A platform under a drone carries cargo and battery. This member spans between the left and right legs and bears the platform's two rails. All distances are from its middle.

At each end it goes into a 16.1 socket that begins at 149.6 and has its floor at 166.6. The leg's axis is at 183.6. A 3 mm pin crosses each socket at 157.6; it leans 21.5 degrees from upright, the same way at both ends, and so sets the slant of the sockets.

The rails hang on at ±80. Each has a saddle for a 16 mm round and two level M4 screws, 20 to either side of the rail, with 6 mm bushes round them that pass through this part.

At full thrust each rail pulls down with 110 N. Weight counts. Yearly need: 400.

The sockets and saddles ask for a 16 mm round, so what is left to choose is the wall. Between the rails the bending is 110 N x (183.6 - 80) mm = 11.4 N m. A 1 mm wall gives 166 mm³ and 69 MPa, a quarter of the yield of 6061-T6, and the bar weighs about 42 g. A thicker wall would only add mass.

It is plain tube, sawn to 332.8, which leaves 0.2 at each socket floor so that the bar never holds the legs apart.

The screw holes are 6.1, at 60 and 100 on both sides. They take the bushes, which keep the screws from crushing so thin a wall. They run level, through the neutral plane, and barely weaken the bar.

The two 3 mm pin holes lean 21.5 degrees. All holes are drilled in one jig, since the angle between the two sets decides how the sockets meet the legs. The bar is anodised last.

The part in CadQuery (millimetres):

```python
"""Crossbar, along z from one end, so that its middle is at z = 166.4; y is up, and the screws run along x."""

import math
import cadquery as cq

SIDES = (1, -1)
QUADRANTS = ((1, 1), (-1, 1), (-1, -1), (1, -1))
SLIP = 0.1  # play of a tube in its socket
CROSS_PIN_D = 3  # ISO 8752 spring pins, in jig-drilled holes, place and clock the frame's fittings
ARM_ANGLE = 60
RING_X = 232
EAR_Y = 29
BAR_D = 16
BAR_WALL = 1
HALF_ANGLE = math.radians(ARM_ANGLE / 2)
STRUT_OFFSET = RING_X * math.cos(HALF_ANGLE) + EAR_Y * math.sin(HALF_ANGLE)
LEG_Y = 146
KNEE_Z = 455
LEG_X = (STRUT_OFFSET - LEG_Y * math.sin(HALF_ANGLE)) / math.cos(HALF_ANGLE)
FOAM_D = 35
SKID_X, SKID_CORNER_Y, SKID_Z = 272, 318, FOAM_D / 2
KNEE, SKID_CORNER = cq.Vector(LEG_X, LEG_Y, KNEE_Z), cq.Vector(SKID_X, SKID_CORNER_Y, SKID_Z)
LEG_WAY = (KNEE - SKID_CORNER).normalized()
BAR_Z, RAIL_X = 377, 80
BAR_END = KNEE - LEG_WAY * ((KNEE_Z - BAR_Z) / LEG_WAY.z)  # where a crossbar's axis meets a leg's
TEE_SHOULDER = 17
TEE_PIN_Z = 26
RAIL_TEE_BOLT = 20
RAIL_BUSH_SEAT, RAIL_NIP = 8.5, 0.2  # in the tee, from the crossbar's axis; the screw nips the crossbar before it meets the bush
RAIL_BUSH = (6, 4.2, BAR_D / 2 + RAIL_BUSH_SEAT - RAIL_NIP)  # in the crossbar, round each screw
CROSSBAR_L = 2 * (BAR_END.x - TEE_SHOULDER) - 0.4

CROSSBAR_HOLES = [CROSSBAR_L / 2 + a * RAIL_X + b * RAIL_TEE_BOLT for a, b in QUADRANTS]
CROSSBAR_PINS = [CROSSBAR_L / 2 + side * (BAR_END.x - TEE_PIN_Z) for side in SIDES]
CROSSBAR_PIN_WAY = cq.Vector(LEG_WAY.y, LEG_WAY.z, 0).normalized()  # gives the tees the legs' lean
d = BAR_D
bore = BAR_D - 2 * BAR_WALL
length = CROSSBAR_L

screw_holes = (
    cq.Workplane("YZ")
    .pushPoints([(0, z) for z in CROSSBAR_HOLES])
    .circle((RAIL_BUSH[0] + SLIP) / 2)
    .extrude(d, both=True)
)
pin_holes = (
    cq.Workplane(cq.Plane(origin=(0, 0, 0), xDir=(0, 0, 1), normal=CROSSBAR_PIN_WAY))
    .pushPoints([(z, 0) for z in CROSSBAR_PINS])
    .circle(CROSS_PIN_D / 2)
    .extrude(d, both=True)
)

result = (
    cq.Workplane("XY")
    .circle(d / 2)
    .circle(bore / 2)
    .extrude(length)
    .cut(screw_holes)
    .cut(pin_holes)
)
```
